Two of these close an upright exhaust silencer, one at the bottom and one at the top; at 60 silencers a year that makes 120. I'd like one part for both places.

The silencer's wall is a steel cylinder, 232 mm outside with a 1.5 mm wall and 595 mm long. The part lies on its edge, concentric with it. A steel tube of 96 mm outside diameter passes right through the middle at each end: the inlet below, the outlet above.

At the bottom, the inlet tube carries the whole silencer through this part: about 10 kg, with its centre some 0.3 m higher, shaken by a running diesel. At the top, the part holds the 2.4 kg outlet tube, whose lower end must stay free to grow downward. Both joints must be gas-tight against hot exhaust. Once the second end is on, nobody can reach the inside.

Each end is a flat ring between a 232 mm cylinder and a 96 mm tube, so a laser-cut disc is enough and both ends share one drawing.

The lower disc is the silencer's only footing. When the engine shakes, the 10 kg above rocks on the inlet tube and bends the disc between tube and shell. It is therefore 3 mm thick, twice the shell's sheet. Bending stiffness goes with the cube of thickness, so that makes it eight times as stiff as a disc cut from shell sheet.

The second end can only be welded from outside. The disc is 238 mm across and stands 3 mm out all round the shell, a ledge for a fillet weld. The 96.2 mm hole lets the tube slide through with 0.2 mm of play, and a second fillet seals it. S235 welds well to both neighbours.

The part in CadQuery (millimetres):

```python
"""Silencer end."""

import cadquery as cq

T30 = 3.04

EXHAUST_D_PIPE = 96
SILENCER_D = 232

result = (
    cq.Workplane("XY")
    .circle((SILENCER_D + 6) / 2)
    .circle((EXHAUST_D_PIPE + 0.2) / 2)
    .extrude(T30)
)
```
